The corkscrew of a folding knife needs a hinge end that snaps open at 92 degrees and passes a 500 N cork pull to a 2.5 mm pivot pin. From that pin, with x toward the worm and y toward the outside, the worm's straight tail is 2.7 mm wire with its axis at y = 3.95; it may start anywhere beyond x = 6 and bends away at x = 12.6. The pull runs along y = 0.5. A spring's edge lies at y = -3 and may be lifted 0.7 mm, and its stop meets the open part at y = 5.3. Plates on both sides are 1.85 mm apart. The two parts are joined for good, 50,000 a year, and get wet with wine.

Wire and hinge end become one piece by welding, so this part is the same 420 stainless as the worm and is spring-tempered with it. It is blanked from strip and drilled, then ground to 1.8 mm, which leaves 0.05 mm of play between the plates.

A rebate takes the tail. Its floor at y = 2.6 and end wall at x = 6.5 support the wire on its side and its end, and let the weld run along both. The wire then lies flush with the outer edge at 5.3 mm.

Behind the 2.6 mm hole 1.7 mm of steel remains. A 500 N pull shears it at 500 / (2 x 1.7 x 1.8) = 82 MPa.

The lower flat rests on the spring. The heel leans 7 degrees, so the spring still presses the part onto its stop at 92 degrees.

The model, in CadQuery:

```python
"""Corkscrew tang."""

from math import radians, tan
import cadquery as cq

TOOL_T = 1.8
HOLE_D = 2.6
BACK_TANG, BACK_SPINE, BACK_HEEL_R, BACK_KICK = 3, 5.3, 1.7, 9.5
HEEL_LEAN = tan(radians(7))
BACK_HEEL = [(BACK_KICK, -BACK_TANG, 1), (-BACK_TANG * (1 + HEEL_LEAN), -BACK_TANG, BACK_HEEL_R),
             (BACK_SPINE * HEEL_LEAN - BACK_TANG, BACK_SPINE, 1.3)]
WIRE_D = 2.7
TAIL_FROM = 6.5
TAIL_TO = 12.6
REBATE = BACK_SPINE - WIRE_D
CORKSCREW_TANG = BACK_HEEL + [(TAIL_FROM, BACK_SPINE, 0.5), (TAIL_FROM, REBATE, 0.5), (TAIL_TO - 0.6, REBATE, 0.6)]

blank = (
    cq.Workplane("XY")
    .workplane(offset=-TOOL_T / 2)
    .polyline([corner[:2] for corner in CORKSCREW_TANG])
    .close()
    .extrude(TOOL_T)
)
for x, y, radius in CORKSCREW_TANG:
    blank = blank.edges(cq.selectors.NearestToPointSelector((x, y, 0))).fillet(radius)

result = blank.faces(">Z").workplane(origin=(0, 0, 0)).hole(HOLE_D)
```
